This is the left seat rail of a clinic chair, a level member that ties one side frame together. All positions are along its axis, forward from its rear end.

- Rear leg below, centred at 151.5 mm; front leg at 570 mm. Both are 40 mm square and welded on.
- At the front it is welded to a 40 mm square socket that leans 20°, top forward. The two axes cross at 683 mm.
- M8 bolts cross it at 94 mm (seat frame), 268 and 526 mm (armrest), with heads outside.
- At 18 mm, the back's sprung lock pin enters from inside. Its body is 12 mm, its spring 11 mm outside, its stem 8 mm and then 6 mm. The 6 mm end must reach a knob outside, and the spring needs a floor. A bracket welded over this spot on the inner wall carries the block that guides the pin's body in a 12 mm bore.

The loaded back bends the rail by 330 N m at the rear leg. 600 a year.

Bending at the rear leg settles the section. A 40 x 40 x 2 mm tube has a modulus of about 3,540 mm³, so 330 N m gives 93 MPa, well inside S235. The width also matches the legs.

The front end is sawn at 20° to lie flat on the socket, which makes the rail 662 mm long on its centreline. The rear end stays open while welding, so no vent is needed.

The three cross bolts get 12.5 mm holes in the inner wall and 9 mm in the outer. Sleeves fit through the larger holes and take the clamping force.

At 18 mm the inner wall has a 13 mm hole, which clears the lock pin's body. The outer wall has only 7 mm: it passes the 6 mm end, but holds back the spring and stops the 8 mm stem. The rail is thus the spring's housing. The bolt holes are drilled after welding, the lock pin's two before it.

The model, in FreeCAD:

```python
"""Left seat rail, stood on its rear end: z runs forward, y up and x outward."""

import FreeCAD as App
import Part
from FreeCAD import Vector
from math import cos, radians, tan

TUBE = 40
CORNER = 3
WALL = 2
M8_CLEAR = 9
CRUSH_HOLE = 12.5
RAIL_Z = 598
RAIL_END_Y = 290
RAIL_BOLT_Y = 196
ARMREST_Y = (-236, 22)
LOCK_Y = 272
KNEE_Y, KNEE_Z, SLANT = -425, 686, 20
RAIL_L = RAIL_END_Y - KNEE_Y - (KNEE_Z - RAIL_Z) * tan(radians(SLANT)) - TUBE / 2 / cos(radians(SLANT))
PIN_GUIDE = 12
BODY_HOLE = 7
RAIL_BOLTS_Y = (*ARMREST_Y, RAIL_BOLT_Y)
RAIL_HOLES = [(RAIL_END_Y - y, CRUSH_HOLE, M8_CLEAR) for y in RAIL_BOLTS_Y]
LOCK_HOLES = [(RAIL_END_Y - LOCK_Y, PIN_GUIDE + 1, BODY_HOLE)]


def rounded_bar(size, corner, start, end):
    """Square bar along z with rounded corners."""
    bar = Part.makeBox(size, size, end - start, Vector(-size / 2, -size / 2, start))
    upright = [e for e in bar.Edges if abs(e.Vertexes[0].Z - e.Vertexes[1].Z) > 1e-6]
    return bar.makeFillet(corner, upright)


def square_tube(size, start, end, holes=()):
    """Tube along z, drilled from its -x side."""
    bore = rounded_bar(size - 2 * WALL, CORNER - WALL, start, end)
    tube = rounded_bar(size, CORNER, start, end).cut(bore)
    for z, near, far in holes:
        entry = Vector(-size / 2, 0, z)
        tube = tube.cut(Part.makeCylinder(near / 2, size / 2, entry, Vector(1, 0, 0)))
        tube = tube.cut(Part.makeCylinder(far / 2, size, entry, Vector(1, 0, 0)))
    return tube


holes = RAIL_HOLES + LOCK_HOLES

rise = TUBE * tan(radians(SLANT))
profile = Part.makePolygon([
    Vector(-TUBE, -TUBE, RAIL_L - rise),
    Vector(-TUBE, TUBE, RAIL_L + rise),
    Vector(-TUBE, TUBE, RAIL_L + 2 * TUBE),
    Vector(-TUBE, -TUBE, RAIL_L + 2 * TUBE),
    Vector(-TUBE, -TUBE, RAIL_L - rise),
])
mitre = Part.Face(profile).extrude(Vector(2 * TUBE, 0, 0))

result = square_tube(TUBE, 0, RAIL_L + TUBE, holes).cut(mitre)
Part.show(result)
```
